Design the push link of a gripper's folding drive. Each hand has two pairs, so we need 40 a year.

A link joins two parallel 2.5 mm hardened dowel pins, 35 mm apart. The pins turn in the plastic parts between the two links of a pair, so the link itself must hold them firmly and keep them from drifting out. Measured along the pins from the hand's middle, the plastic ends at 6.2 mm, the pins end at 8 mm and a fixed wall stands at 9 mm. At one end, the neighbouring link's pin is only 10 mm away, in the same plane.

At motor stall each link is pushed lengthwise with 58 N. It swings a few degrees in dry indoor air.

A flat strut with two eyes does this job, and at 40 a year it is cheapest cut by laser from 1.5 mm stainless sheet. That thickness fits between 6.5 and 8 mm, flush with the pin ends and 1 mm clear of the wall.

The waist is 3.5 mm wide, so 58 N gives 58 / (3.5 × 1.5) = 11 MPa. As a strut it would buckle only at about 1.5 kN. The eyes are 5.5 mm across, which leaves 1.5 mm of steel round each hole and 4.5 mm between neighbouring eyes.

The holes are 2.48 mm, for a press fit on the dowels. A laser edge is too rough for that, so the eyes are cut small, then drilled and reamed in a jig that also sets the 35 mm.

The model, in OpenSCAD:

```openscad
// Link, drawn flat. Z runs along the pins, but z = 0 is a face of the sheet, not the hand's middle; the origin is in the centre of one eye.

$fn = 96;

link_length = 35;
link_eye = 5.5;
link_waist = 3.5;
link_thick = 1.5;
link_pin_d = 2.5;
link_grip = 0.02;

link_eyes = [[0, 0], [link_length, 0]];

module link() {
    linear_extrude(height = link_thick)
        difference() {
            union() {
                translate([0, -link_waist / 2])
                    square([link_length, link_waist]);
                for (p = link_eyes)
                    translate(p)
                        circle(d = link_eye);
            }
            for (p = link_eyes)
                translate(p)
                    circle(d = link_pin_d - link_grip);
        }
}

link();
```
